- Carries half of a lift motor on a drone's boom. Two stand along the boom, 56 ahead of the motor's axis and 56 behind it.
- Datum: the boom's axis, with y sideways and z up.
- Core tube: 50 across with a 2 wall, on the axis.
- Motor seat: two M5 screws come down at y = 56 and -56 through spacers 12 across. They reach 8 below the spacers, whose undersides are at z = 41.65.
- Boom shell: its inner face is at z = 41.8 above, about 30 below the axis at the centre and about 88 out at the sides, with curved lower corners.
- Cables pass the former nearer the wing at y = 40, z = 29, in a grommet 20 across.
- Loads: 300 N upward, and 88 N sideways at each screw from motor torque.
- The motor must stay upright on the tube.
- 160 a year.

The motor's screws should pull on metal that leads straight to the tube, so the former is a 10 mm plate of 6061-T6 that stands across the boom. At that thickness an M5 thread fits into its upper edge, and no bracket is needed. The threads are 12 deep for 8 mm of screw.

The top, 125 wide with corners rounded to 3, carries the spacers on a flat of 119, which their outer edges overhang by 2.5. Below the axis the sides slope in to a keel 28 wide, which keeps the plate clear of the shell's lower corners.

The bore is 50.2, for glue round the tube. Glue alone could set at a slight angle, so a reamed 3 mm hole in the keel takes a dowel into the tube and fixes the motor upright. Of two holes of 20, the one at y = 40 passes the cables outside the tube, which therefore needs no large opening. They leave 2.5 mm of metal under the top edge, but the screws sit outboard of them in solid plate.

The part in CadQuery (millimetres):

```python
"""Front motor former, drawn flat: x runs sideways and y up from the boom's axis, z along the boom from the middle of the plate."""

import cadquery as cq

BOND = 0.15  # glue line under a skin
FIT = 0.1  # glue line in a slot or round a tube
DOWEL = (3, 6)  # places and clocks a piece that is bonded on a tube
BOOM_WALL = 1.2
CORE_D = 50
SEAT_Z = {"front": 43, "rear": 28.5}  # the flat under each motor, above the boom's axis
SEAT_SCREWS = 56
FORMER_T = 10
SEAT_SPACER = (12, 2)  # between seat and former, in a hole of the shell: the screws clamp only metal
SEAT_BED = SEAT_SPACER[1] - BOOM_WALL - BOND  # sealant between the formed flat and the seat
ESC_PLUG_Z = -14.5
FORMER_WAY_D, FORMER_WAY_Y = 20, 40  # the cables run outside the core, which has no large hole

FORMER_KEEL = CORE_D / 2 + 4

former_top = SEAT_Z["front"] - BOOM_WALL - BOND
former_way_z = SEAT_Z["front"] + SEAT_BED + ESC_PLUG_Z
half = SEAT_SCREWS + 6.5

piece = (
    cq.Workplane("XY")
    .polyline(
        [
            (half, former_top),
            (-half, former_top),
            (-half, -7),
            (-14, -FORMER_KEEL),
            (14, -FORMER_KEEL),
            (half, -7),
        ]
    )
    .close()
    .extrude(FORMER_T / 2, both=True)
    .edges("|Z")
    .fillet(3)
)

core = cq.Workplane("XY").circle(CORE_D / 2 + FIT).extrude(FORMER_T, both=True)
ways = (
    cq.Workplane("XY")
    .pushPoints([(k * FORMER_WAY_Y, former_way_z) for k in (1, -1)])
    .circle(FORMER_WAY_D / 2)
    .extrude(FORMER_T, both=True)
)
screw_holes = (
    cq.Workplane("XZ", origin=(0, former_top, 0))
    .pushPoints([(k * SEAT_SCREWS, 0) for k in (1, -1)])
    .circle(5 / 2)
    .extrude(12)
)
dowel_hole = cq.Workplane("ZX", origin=(0, -FORMER_KEEL, 0)).circle(DOWEL[0] / 2).extrude(5)

result = piece.cut(core).cut(ways).cut(screw_holes).cut(dowel_hole)
```
